At each end of a servo rotor a plate closes off the magnets and offers metal that can be removed to balance the rotor, which weighs about 0.4 kg and turns at 6000 rpm. Measured from the shaft's axis, the core is 26 mm across, the magnets on it reach 31.6 mm and the finished rotor 32 mm, inside a 32.8 mm bore; the shaft seat is 14.04 mm in front and a knurl about 14.15 mm over its crests behind, and at the rear fixed resin narrows to 29.2 mm just 3 mm beyond the core. A 19 mm shaft collar stands in front of the seat, so both plates go on from the rear, over the knurl. The plate must not lead flux from pole to pole, and 40,000 are needed a year.

Steel would short the magnets' ends, and aluminium would give little mass to remove. Brass C260 is non-magnetic and dense, and it blanks cleanly.

The plate is a plain ring, 31 mm across and 2 mm thick. It backs the magnets over most of their height, stays inside the rotor's 32 mm and stops 1 mm short of the resin. A 3 mm end mill going 1 mm deep at 13 mm radius takes out 0.06 g, a correction of 0.8 g mm, so there is room for several.

A blanked bore is too rough for a press fit. It is punched small and reamed to 14 mm, which gives 0.04 mm of grip on the front seat; at the rear the knurl bites into it. The front plate passes over the knurl first, and the crests score its bore up to 0.075 mm deep, so it grips its seat only on what is left between the scores, by 0.04 mm at most; collar and core keep it from shifting along the shaft, and the adhesive between it and the magnets' ends keeps it from turning, which would upset the balance.

The part in build123d (millimetres):

```python
"""Balance plate."""

from build123d import *

CORE_BORE = 14
BALANCE_D, BALANCE_T = 31, 2


def half_section(*points):
    """Sketch of (radius, z) points, to be revolved about z; a third number rounds that corner."""
    with BuildSketch(Plane.XZ) as section:
        Polygon(*[p[:2] for p in points], align=None)
        for r, z, corner in (p for p in points if len(p) == 3):
            fillet(section.vertices().sort_by_distance((r, z, 0))[0], corner)
    return section.sketch


def sleeve(bore, outside, z0, z1):
    return half_section((bore / 2, z0), (outside / 2, z0), (outside / 2, z1), (bore / 2, z1))


with BuildPart() as plate:
    revolve(sleeve(CORE_BORE, BALANCE_D, 0, BALANCE_T), Axis.Z)

result = plate.part
```
